A bag gripper hangs from a robot's tool flange through this part, 300 of them a year. The datum is the flange's centre, on its face. The flange is 160 mm across, with six M10 threads on a 125 circle, the first at 30°, and two 10 mm dowel holes on the same circle at 0° and 180°. Below run two parallel beams, each 40 wide, with centrelines 50 either side of the datum and at right angles to the dowel line. Each has an M10 thread in its top 150 from the middle, both ways. A valve shelf begins 190 out along the beams. Gripper and bag weigh up to 120 kg; a hard stop adds 500 N·m of tilt.

Weight matters at the end of an arm, so I use 6061-T6 plate, 148 x 330 x 20 mm. That covers both beams and ends 25 mm short of the shelf.

Four of the six flange screws lie right above the beams, so their heads can't stand proud. They are sunk 11 mm from below, which leaves 9 mm under each head and explains much of the thickness. The plate therefore goes on the flange first. The beams follow, held by four M10 screws from above, clear of the flange's rim.

In a hard stop across the beams, the tilt and doubled weight put about 6.2 kN on one beam's two screws. At the outermost flange screw, 87.5 mm nearer the middle, that bends its half of the plate to about 60 MPa, without counting the beams' help.

The outline is laser-cut; holes are drilled on the mill and the dowel holes reamed in the same setting. It is anodised.

The part in CadQuery (millimetres):

```python
"""Adapter plate."""

import cadquery as cq

CLEAR = {3: 3.4, 4: 4.5, 5: 5.5, 6: 6.6, 8: 9, 10: 11, 12: 13.5, 16: 18, 20: 22}
SINK = {5: 9.5, 6: 11, 8: 14, 10: 17.5, 12: 19.5}
DOWEL_D = 10
TOOL_SCREWS = (62.5, 30, 360, 6)  # radius, first angle, span, count
TOOL_DOWELS = (62.5, 0, 360, 2)
ADAPTER, ADAPTER_SCREWS = (148, 330, 20), (2 * 50, 2 * 150, 2, 2)
BEAM_TOP = -ADAPTER[2]

plate = (
    cq.Workplane("XY", origin=(0, 0, BEAM_TOP))
    .box(*ADAPTER, centered=(True, True, False))
    .edges("|Z")
    .fillet(8)
)

# Clearance holes, counterbored from the beam side to z = -9
plate = (
    plate.faces("<Z")
    .workplane(origin=(0, 0, BEAM_TOP))
    .polarArray(*TOOL_SCREWS)
    .cboreHole(CLEAR[10], SINK[10], -9 - BEAM_TOP)
)
plate = (
    plate.faces("<Z")
    .workplane(origin=(0, 0, BEAM_TOP))
    .polarArray(*TOOL_DOWELS)
    .hole(DOWEL_D)
)
plate = (
    plate.faces("<Z")
    .workplane(origin=(0, 0, BEAM_TOP))
    .rarray(*ADAPTER_SCREWS)
    .hole(CLEAR[10])
)

result = plate
```
